- Outer side of a crawler's track frame. Datum: x forward, z up from the floor.
- Seven rollers hang from a bar with its underside at z 265, from x −970 to 1060. Their axes lie at z 220, from x −865 in steps of 303.
- A bulkhead meets the plate at x 395 to 420, z 325 to 580.
- Idler guides meet it at x 1135 to 1505, z 319 to 345 and z 455 to 481.
- A sloped mud plate starts from its upper edge at z 580, behind x 1060.
- Track shoes pass at z 34 and 766, and at radius 366 round the idler at (1320, 400). The drive hub has radius 238 round (−1320, 400).
- A grease valve at (358, 457) must be reached from outside.
- The third roller needs a shield against stones, from which sludge can escape.
- Load: 20 kN from each roller, 55 kN forward or aft at the bulkhead.
- Wet, abrasive sludge. 24 a year.

The plate is a deep beam with many welded neighbours, so I cut it in one piece from 25.4 mm S355. Seven rollers put 140 kN on it. Spread over 2 m that is about 35 kNm at mid-length. The 315 mm deep section is weakest at the grease valve's hole, where it sees some 90 MPa.

The lower edge follows the roller bar at z 265 and drops to z 105 between x −560 and 0 to shield the third roller. A 110 mm hole at that roller's end lets sludge out. A 90 mm hole reaches the grease valve. Centred on the valve it would run to x 403, 8 mm past the bulkhead's rear face, and leave 52 mm of the weld there without plate. So its centre lies 23 mm aft of the valve, at x 335: that leaves 15 mm beside the bulkhead for the weld, and the valve still lies 22 mm inside the hole's edge.

Round the idler the plate rises to z 680. Its front corners are cut off, which leaves at least 60 mm to the shoes; a square upper corner would leave 16. The rear ends at x −980, clear of the hub.

Edges and both holes are broken by 0.4 mm for hands and paint.

The part in build123d (millimetres):

```python
"""Track outer plate, drawn flat: x is forward, y is the height above the floor, and z runs through the thickness."""

import math
from build123d import *

T25 = 25.4
CLEAR = {3: 3.4, 5: 5.5, 6: 6.6, 8: 9, 10: 11, 12: 13.5, 16: 17.5, 20: 22, 24: 25}
EDGE_BREAK = 0.4  # all cut edges are dressed by hand before welding and paint
ROLLER_XS = [-865 + 303 * k for k in range(7)]
FRAME_LOW = 265
FRAME_TOP = 680
FRAME_REAR = -980
FRAME_NOSE = 1530
SLOPE_Z, IDLER_COVER_X = 580, 1060  # ahead of this x the plate covers the idler's side; behind it the upper edge lies lower, and the mud plate rises from it at 45 degrees
BULKHEAD_X = 420


def outline(*points, mode=Mode.ADD):
    turning = sum(a[0] * b[1] - a[1] * b[0] for a, b in zip(points, points[1:] + points[:1]))
    Polygon(*(points if turning > 0 else points[::-1]), align=None, mode=mode)


def discs(points, d, mode=Mode.ADD):
    with Locations(*points):
        Circle(d / 2, mode=mode)


def holes(points, d):
    discs(points, d, Mode.SUBTRACT)


def break_edges(plate, windows=False):
    """Chamfers a plate's outline on both faces, and its windows if a hand reaches into them."""
    flats = plate.faces().filter_by(Plane.XY).sort_by(Axis.Z)
    wires = [wire for face in (flats[0], flats[-1]) for wire in (face.outer_wire(), *[inner for inner in face.inner_wires() if windows and inner.length > math.pi * max(CLEAR.values())])]
    chamfer([edge for wire in wires for edge in wire.edges()], EDGE_BREAK)


def frame_side_points():
    """What both sides of a frame share: over the roller guard, round the idler, to the upper edge."""
    return [(-560, 180), (-560, 105), (0, 105), (0, 150), (-40, FRAME_LOW), (IDLER_COVER_X, FRAME_LOW), (IDLER_COVER_X, 135), (1450, 135), (FRAME_NOSE, 200), (FRAME_NOSE, 590), (1440, FRAME_TOP)]


with BuildPart() as part:
    with BuildSketch():
        outline((FRAME_REAR, FRAME_LOW), (-500, FRAME_LOW), *frame_side_points(), (IDLER_COVER_X, FRAME_TOP), (IDLER_COVER_X, SLOPE_Z), (FRAME_REAR, SLOPE_Z))
        holes([(BULKHEAD_X - 85, 457)], 90)  # reaches the tensioner's grease valve, and lies aft of it to leave plate for the bulkhead's weld
        holes([(ROLLER_XS[2], FRAME_LOW - 55)], 110)  # lets the sludge out from under the roller's end
    extrude(amount=T25)
    break_edges(part, windows=True)

result = part.part
```
